- Closes a slot in a wafer chuck's aluminium body, so that helium (20 torr) above can't reach the high-voltage contact's room below, and air from that room can't leak up into the helium.
- Datum: centre of the body's upper face, z up. Slot 20 by 1.6 mm with round ends, centred at y 31.1, through 20.14 mm; mouths rounded R1.
- A film lead, 4 mm wide and 0.16 thick, centred on x 0, lies on the wall at y 31.9. It folds toward +y on R1 at both ends, below z 0 and from z -18.54.
- A film covers the upper mouth, except from x -4 to 2.1 on the lead's open side and from x -4 to -2 beside the lead, where helium flows. It needs backing.
- A contact pocket beside the slot has its floor at z -19.54 and must stay free. An O-ring on the connector below keeps helium and vacuum out of it, so it holds air at 1 bar.
- Lead at 1,200 V; vacuum service, 10 to 80 °C; 600 a year.

The air below pushes on the slot's 31 mm² with about 3.2 N when there is vacuum above. Spread over some 700 mm² of bonded wall, that is less than 0.01 MPa, so sealing matters here and strength doesn't. A low-outgassing epoxy, degassed and poured under vacuum, wets the wall and the lead and leaves no trapped gas.

It is poured from the underside, with the body lying on its upper face. The epoxy runs into the rounded upper mouth, where it backs the film and embeds the lead's upper fold. It stops at z -18.54, where the lower fold begins. That is 1 mm short of the pocket's floor, and the level can be seen and topped up by eye.

The film's opening over the slot needs a dam during the pour. The dam's rounded nose leaves a hollow of 1.2 mm radius and 6.1 mm length on the side away from the lead.

The part in CadQuery (millimetres):

```python
"""Slot potting."""

from math import cos, radians, sin
import cadquery as cq

THICKNESS = 20.3
LOWER_T = 0.05  # 0.025 of polyimide on a bond layer of 0.025
COPPER_T = 0.04
UPPER_T = 0.07  # over the copper: 0.025 of polyimide, and what stays there of its 0.05 of adhesive
FILM_T = LOWER_T + COPPER_T + UPPER_T
HEIGHT = THICKNESS - FILM_T
POCKET_DEPTH = 0.6  # faces the base's insulating connector, whose O-ring keeps helium and vacuum off the pad
SLOT_Y, SLOT_L, SLOT_W = 31.1, 20, 1.6
FOLD_R = 1  # the slot's mouths, over six times the film's thickness
POTTING_SUNK = POCKET_DEPTH + FOLD_R  # under the underside
HOLLOW_R = 1.2  # in the potting, where the film is open over the slot
CHANNEL_W = 2
LEAD_W = 4
SLIT = 0.1  # one knife parts lead and tab from the film round them
FOLD_Y = SLOT_Y + SLOT_W / 2 + FOLD_R
JOG_X = -(LEAD_W + CHANNEL_W) / 2


def half_section(x):
    """Half of the section across the slot at x, with its rounded mouth; the wafer face lies at z = 0."""
    side, bottom = SLOT_W / 2, POTTING_SUNK - HEIGHT
    middle = (side + FOLD_R * (1 - cos(radians(45))), FOLD_R * (sin(radians(45)) - 1))
    return (
        cq.Workplane("YZ", origin=(x, SLOT_Y, 0))
        .moveTo(0, bottom)
        .lineTo(side, bottom)
        .lineTo(side, -FOLD_R)
        .threePointArc(middle, (side + FOLD_R, 0))
        .lineTo(0, 0)
        .close()
    )


# Seals the slot between the helium and the contact, embeds the lead's upper fold and backs the film over the mouth
end_x = (SLOT_L - SLOT_W) / 2
end = half_section(end_x).revolve(180, (0, 0), (0, -1))
potting = (
    half_section(-end_x)
    .extrude(2 * end_x)
    .mirror("XZ", (0, SLOT_Y, 0), union=True)
    .union(end)
    .union(end.mirror("YZ"))
)

# The lead down the slot's wall, and its upper fold
lead_r = FOLD_R + FILM_T
lead = (
    cq.Workplane("YZ", origin=(-LEAD_W / 2, FOLD_Y, 0))
    .moveTo(-lead_r, -HEIGHT)
    .lineTo(-lead_r, -FOLD_R)
    .threePointArc((0, FILM_T), (lead_r, -FOLD_R))
    .lineTo(lead_r, -HEIGHT)
    .close()
    .extrude(LEAD_W)
)

# The hollow that the dam's nose leaves, on the side away from the lead
hollow = (
    cq.Workplane("YZ", origin=(JOG_X - CHANNEL_W / 2, SLOT_Y - HOLLOW_R, 0))
    .circle(HOLLOW_R)
    .extrude(CHANNEL_W + LEAD_W + SLIT)
)

result = potting.cut(lead).cut(hollow)
```
